A rover carries sand in canisters on a turning spindle and tips it out where told. Design the left canister's shell. Distances run outward along the axis from the drum's middle, in mm.
- Load: 35 g of dry sand, about 1.6 g/cm³, poured in by hand and emptied by turning the spindle half round.
- Spindle: a 12 mm hexagon that ends at 44. The shell must turn with it and stop against its end.
- An M5 bolt along the axis pulls the shell on; its 15 mm washer sits at 55.
- The inner side starts at 39 and is closed by a separate 1.5 mm disc, cut to suit and glued in.
- The rover's nose wall stands 59 mm from the axis.
- A jammed canister sees up to 2.6 N m.
- Two a year, used in dry sand.

35 g of sand fill 22 cm³. Between the disc and a 2 mm end wall there are 12.5 mm of length, so the diameter has to supply the volume. At 61 mm outside with 2 mm walls, less the 19 mm hub, the room is 0.785 x (57² - 19²) x 12.5 = 28 cm³. That leaves a quarter spare, and the shell turns well clear of the nose wall.

It is a PETG print on its outer face, open toward the disc, with support.

The hub has a hexagon socket, 12.2 mm across flats, that ends at 44. The spindle bottoms there, and the bolt clamps the hub against it instead of squeezing the thin walls. Beyond it a 5.5 mm hole passes the bolt.

The port is a slot of 22 x 11.5 mm in the side wall, nearly the full length of the room, so little sand stays behind a lip. It has no lid: turned up it carries, turned down it empties. The end wall also holds one M3 insert in a small boss.

The part in OpenSCAD (millimetres):

```openscad
// Left drum cap.

$fn = 96;
eps = 0.01;

CLEAR_5 = 5.5;  // clearance hole
INSERT_D = 3;
INSERT_LENGTH = 4;  // heat-set insert, d + 1 across
INSERT_ROOM = 2;  // the hole goes on past the insert
LEAD_IN = 0.5;
SLIP = 0.2;  // between printed pieces
HOUSING_HALF = 35;
DRUM_LID = 3;
CAP_D = 61;
CAP_END = 55;
CAP_WALL = 2;
CAP_PORT = 22;
CAP_INSERT = 20;  // mm from the axis
CAP_INSERT_LEAN = 14;  // degrees from +y, on this cap toward -x
CAP_FROM = HOUSING_HALF + DRUM_LID + 1;
CAP_FLOOR = 1.5;
SPINDLE_HEX = 12;
SPINDLE_HALF = 44;

insert = [-CAP_INSERT * sin(CAP_INSERT_LEAN), CAP_INSERT * cos(CAP_INSERT_LEAN)];
floor = CAP_FROM + CAP_FLOOR;
room = CAP_END - CAP_WALL - floor;

// An upright cylinder from z0 to z1.
module post(d, z0, z1, at = [0, 0]) {
    translate([at[0], at[1], z0])
        cylinder(d = d, h = z1 - z0);
}

module shell() {
    r = CAP_D / 2;
    rotate_extrude()
        polygon([
            [r - CAP_WALL, CAP_FROM],
            [r, CAP_FROM],
            [r, CAP_END - LEAD_IN],
            [r - LEAD_IN, CAP_END],
            [0, CAP_END],
            [0, CAP_END - CAP_WALL],
            [r - CAP_WALL, CAP_END - CAP_WALL]
        ]);
}

module slot(length, width) {
    hull()
        for (s = [-1, 1])
            translate([s * (length - width) / 2, 0])
                circle(d = width);
}

module spindle_hex() {
    translate([0, 0, CAP_FROM])
        cylinder(r = (SPINDLE_HEX / 2 + SLIP / 2) / cos(30), h = SPINDLE_HALF - CAP_FROM, $fn = 6);
}

module port() {
    translate([CAP_D / 2 - 8, 0, floor + room / 2])
        rotate([90, 0, 90])
            linear_extrude(height = 8 + eps)
                slot(CAP_PORT, room - 1);
}

difference() {
    union() {
        shell();
        post(SPINDLE_HEX + 7, floor, CAP_END);
        post(8, CAP_END - 7.5, CAP_END, insert);
    }
    spindle_hex();
    post(CLEAR_5, CAP_FROM, CAP_END + eps);
    port();
    post(INSERT_D + 1, CAP_END - INSERT_LENGTH - INSERT_ROOM, CAP_END + eps, insert);
}
```
